Behind the payload bay of a drone's fuselage, a cross frame must hold the shell's shape and tie the inner decks together. Heights are from the ground, widths from the centre line. The shell is about 210 mm wide inside here, with its belly near 204 and a 25 mm glass tape along the belly seam. Two lengthwise frames, 4 mm thick, stand at ±56 and rise to 250; they cross this piece and are slotted down to 238. A 3 mm tray lies on level 352 and a 6 mm wing deck has its top at 412; both have tabs 30 mm wide at ±50. The wing's underside passes at 424. Above the tray, cables cross this piece between 372 and 397, within 50 mm of the centre line. A landing-leg plate is bonded to the front face from 217 to 226. A hard landing puts roughly 150 N on the wing deck's tabs. Make 150 a year.

This is a flat piece with many slots and an outline that follows the shell, so it is laser-cut from 3 mm plywood. The wing deck's load spreads over two tabs: 150 / (2 x 30 x 3) = 0.8 MPa of bearing, which 3 mm carries easily.

The outline leaves 0.1 mm for glue to the shell and a shallow relief for the belly tape. Slots 4.2 mm wide rise from the belly to 238, so the former drops over the two lengthwise frames and the halves interlock. Tab slots have 0.2 mm of play.

Below the tray a large window leaves a rim about 15 mm from the shell's outside; it starts at 250, above the leg plate. Above the tray a second window, 130 x 36 mm, passes the cables. The top is cut straight at 420: 8 mm of wood above the wing deck, and still clear of the wing.

The model, in build123d:

```python
"""Rear former, lying flat: x is the width from the centre line, y the height from the ground, and z = 0 the middle of its thickness."""

from bisect import bisect
from functools import cache
from itertools import accumulate
from math import atan2, cos, hypot, pi, radians, sin, sqrt, tan
from build123d import *

GLUE, HALF_SEAM = 0.1, 0.075  # bond line, and half of the one between two formed halves
PLAY = 0.2
PLY = 3
PLY_WEB = 4
PLY_THICK = 6
POD_WALL = 1.5
CROWN = tan(radians(3))  # draft on top and belly of the side-pulled halves
SPACER_H = 16
TAPE_T = 0.3
TAPE_HALF = 12
TAPE_BED = TAPE_T + 3 * GLUE
WING_Z = 428
POD_NOTCH = (88, 62)
TRAY_TAB = 30
NOSE_Y, NOSE_Z, NOSE_SEAM, POD_END, POD_END_R, NECK_Z = -615, 302, -603, 485, 22, 410
POD = [(NOSE_Y, 0, NOSE_Z, NOSE_Z, NOSE_Z, 2, 2, 0), (NOSE_SEAM, 32, 270, 334, NOSE_Z, 2, 2, 0), (-535, 79, 227, 380, 302, 2.2, 2.2, 0),
       (-450, 102, 211, 413, 303, 2.3, 2.4, 0), (-350, 114, 204, 430, 306, 2.4, 2.6, 0), (-250, 118, 202, 434, 309, 2.4, 2.7, 0),
       (-150, 118, 202, 431, 311, 2.35, 2.9, 2), (-80, 117, 202, 431, 312, 2.3, 3.6, 9), (-35, 116, 202, 436, 312, 2.3, 5.5, 22),
       (0, 115, 202, 447, 312, 2.3, 9, 28), (30, 114, 202, 460, 312, 2.3, 12, 27), (62, 114, 202, 468, 312, 2.3, 13, 27),
       (110, 113, 202, 471, 312, 2.3, 13, 26), (280, 108, 202, 441, 312, 2.5, 9, 22), (360, 98, 226, 432, 328, 2.7, 6, 15),
       (430, 85, 272, 432, 352, 3, 3.8, 6), (POD_END + 5, 75, 300, 432, 368, 3.2, 3.2, 0)]
FORMERS = (-450, -270, -76, POD_NOTCH[1] - 3.2, 300, 362)
FRAME_X = 56
FLOOR_Z = 250
HALVING_Z = 238
TRAY_Z = 352
PLATE_Z = WING_Z - SPACER_H  # top of the wing deck
SIDES = (1, -1)  # left, right


def spread(a, b, count):
    return [a + (b - a) * k / (count - 1) for k in range(count)]


def curve(points):
    return Edge.make_spline([Vector(p) for p in points], parameters=list(range(len(points))))


def loop(*runs):
    """A closed wire. A list is a smooth curve, anything else a corner; straight lines join them."""
    ends = [(Vector(r[0]), Vector(r[-1])) if isinstance(r, list) else (Vector(r), Vector(r)) for r in runs]
    edges = []
    for run, (_, a), (b, _) in zip(runs, ends, ends[1:] + ends[:1]):
        if isinstance(run, list):
            edges.append(curve(run))
        if (a - b).length > 1e-6:
            edges.append(Edge.make_line(a, b))
    return Wire(edges)


def outline(*runs):
    face = Face(loop(*runs))
    return face if face.normal_at().Z > 0 else -face


def rect(x0, x1, y0, y1, radius=0.0):
    face = outline((x0, y0), (x1, y0), (x1, y1), (x0, y1))
    return face.fillet_2d(radius, face.vertices()) if radius else face


def about(x, y, wide, high, radius=0.0):
    return rect(x - wide / 2, x + wide / 2, y - high / 2, y + high / 2, radius)


def flipped(points):
    return [(-x, y) for x, y in reversed(points)]


def between(points, value, key=0):
    """The other coordinate of a polyline where coordinate key first has this value."""
    for a, b in zip(points, points[1:]):
        if min(a[key], b[key]) <= value <= max(a[key], b[key]) and a[key] != b[key]:
            return a[1 - key] + (b[1 - key] - a[1 - key]) * (value - a[key]) / (b[key] - a[key])
    raise ValueError(f"{value} lies outside the curve")


def faired(rows, at, scale=lambda v: v):
    """The row at a station, on curves that pass through the given rows and never overshoot them."""
    keys = [scale(r[0]) for r in rows]
    k = min(max(bisect(keys, scale(at)) - 1, 0), len(rows) - 2)
    h = keys[k + 1] - keys[k]
    t = (scale(at) - keys[k]) / h

    def slope(i, c):
        p, q = ((rows[j + 1][c] - rows[j][c]) / (keys[j + 1] - keys[j]) for j in (max(i - 1, 0), min(i, len(rows) - 2)))
        return 2 * p * q / (p + q) if p * q > 0 else 0

    return [(1 + 2 * t) * (1 - t) ** 2 * rows[k][c] + t * (1 - t) ** 2 * h * slope(k, c)
            + t * t * (3 - 2 * t) * rows[k + 1][c] + t * t * (t - 1) * h * slope(k + 1, c) for c in range(1, len(rows[0]))]


def pod_row(y):
    a, belly, top, *rest = faired(POD, y, lambda v: sqrt(v - NOSE_Y))
    edge = POD_END_R - sqrt(POD_END_R ** 2 - max(y - (POD_END - 17), 0) ** 2)
    return a - edge, belly + edge, top - edge, *rest


@cache
def hull(row, y):
    """The outside of one half of the pod, which is the fuselage, finely, from the belly to the top: (x, z), with z the height."""
    a, belly, top, mid, n_low, n_top, lean = row(y)
    points = []
    for k in range(-80, 81):
        turn, high, n = abs(k) * pi / 160, *((top - mid, n_top) if k > 0 else (belly - mid, n_low))
        reach = (cos(turn) ** n + sin(turn) ** n) ** (-1 / n)
        rise = reach * sin(turn)
        neck = min(max(rise * high / (NECK_Z - mid), 0), 1)
        x = (a - lean * neck * neck * (3 - 2 * neck)) * reach * cos(turn)
        points.append((x, mid + rise * (high - CROWN * x * abs(rise) * (1 if k > 0 else -1))))
    return points


@cache
def contour(row, y, inset=0.0, thick=0.0, count=0):
    """That half section, inset square to the surface. thick: of a plate that must fit there. count: so many points, closer in the corners."""
    here, fore, aft = (hull(row, y + d) for d in (0, -0.25, 0.25))
    points, weights, last = [], [], None
    for k, (x, z) in enumerate(here):
        (x0, z0), (x1, z1) = here[max(k - 1, 0)], here[min(k + 1, len(here) - 1)]
        way = atan2(z1 - z0, x1 - x0)
        nx, nz = sin(way), -cos(way)
        slope = 2 * ((aft[k][0] - fore[k][0]) * nx + (aft[k][1] - fore[k][1]) * nz)
        depth = inset * hypot(1, slope) + abs(slope) * thick / 2
        points.append((x - depth * nx + HALF_SEAM if 0 < k < len(here) - 1 else HALF_SEAM, z - depth * nz))
        weights.append(hypot(x - here[k - 1][0], z - here[k - 1][1]) + 0.25 * row(y)[0] * abs(way - last) if k else 0)
        last = way
    if not count:
        return points
    run = list(accumulate(weights))
    return [tuple(between([(s, p[c]) for s, p in zip(run, points)], min(at, run[-1])) for c in (0, 1)) for at in spread(0, run[-1], count)]


def ring(row, y, inset, thick=0.0, count=21, z0=0.0):
    """The whole section, as two curves from belly to top and back."""
    side = [(x, z - z0) for x, z in contour(row, y, inset, thick, count)]
    side = [(0, side[0][1]), *side[1:-1], (0, side[-1][1])]
    return side, flipped(side)


def crown(row, y, end, inset, half, thick=0.0):
    """The section across the seam, along the top (end 1) or the belly (-1), to half on each side: (x, z)."""
    side = contour(row, y, inset, thick)[::-end]
    run = [(x, between(side, max(x, HALF_SEAM))) for x in spread(0, half, 5)]
    return flipped(run[1:]) + run


def tape_bed(shell, y, end, z0=0.0):
    """What a former gives up to the tape."""
    row, _, _, wall, *_ = shell
    run = [(x, z - z0) for x, z in crown(row, y, end, wall + TAPE_BED, TAPE_HALF + 0.5, PLY)]
    return outline(run, *((x, run[4][1] + 3 * end) for x, _ in (run[-1], run[0])))


def graded(start, end, *steps):
    """Stations whose spacing changes gently through the given (y, step) pairs."""
    out = [start]
    while out[-1] < end:
        out.append(out[-1] + between(steps, max(min(out[-1], steps[-1][0]), steps[0][0])))
    over = (end - start) / (out[-1] - start)
    return [start + (y - start) * over for y in out]


POD_STATIONS = graded(NOSE_SEAM - 3, POD_END + 3, (-607, 4), (-480, 42), (-220, 48), (-60, 20), (60, 20), (200, 42), (380, 30), (470, 5), (490, 2.5))
POD_SHELL = (pod_row, POD_STATIONS, 27, POD_WALL, NOSE_SEAM, POD_END)


def plate(thick, shapes, cuts=(), keep=None):
    """A flat piece about z = 0: the shapes, within keep, less the cuts."""
    with BuildPart() as part:
        with BuildSketch():
            add(shapes)
            if keep:
                add(keep, mode=Mode.INTERSECT)
            if cuts:
                add(list(cuts), mode=Mode.SUBTRACT)
        extrude(amount=thick / 2, both=True)
    return part.part


def slot(x, y, wide, high):
    return about(x, y, wide + PLAY, high + PLAY)


def pod_ring(y, thick, inset=POD_WALL + GLUE):
    return outline(*ring(pod_row, y, inset, thick, 27))


def opening(y, z0, z1, rim=15):
    """A window in a pod former, a rim's width from the shell."""
    side = contour(pod_row, y, rim)
    run = [(between(side, z, 1), z) for z in spread(z0, z1, 7)]
    return outline(run, flipped(run))


def halvings():
    return [rect(s * FRAME_X - (PLY_WEB + PLAY) / 2, s * FRAME_X + (PLY_WEB + PLAY) / 2, 0, HALVING_Z) for s in SIDES]


def tab_slots(z, thick, places, wide=TRAY_TAB):
    return [slot(x, z + thick / 2, wide, thick) for x in places]


TRAY_TABS = (-50, 50)

y = FORMERS[4]
cuts = [*halvings(), opening(y, FLOOR_Z, TRAY_Z - 10), about(0, 380, 130, 36, 12), *tab_slots(TRAY_Z, PLY, TRAY_TABS), *tab_slots(PLATE_Z - PLY_THICK, PLY_THICK, TRAY_TABS)]

result = plate(PLY, pod_ring(y, PLY), cuts + [tape_bed(POD_SHELL, y, -1)], rect(-150, 150, 0, PLATE_Z + 8))
```
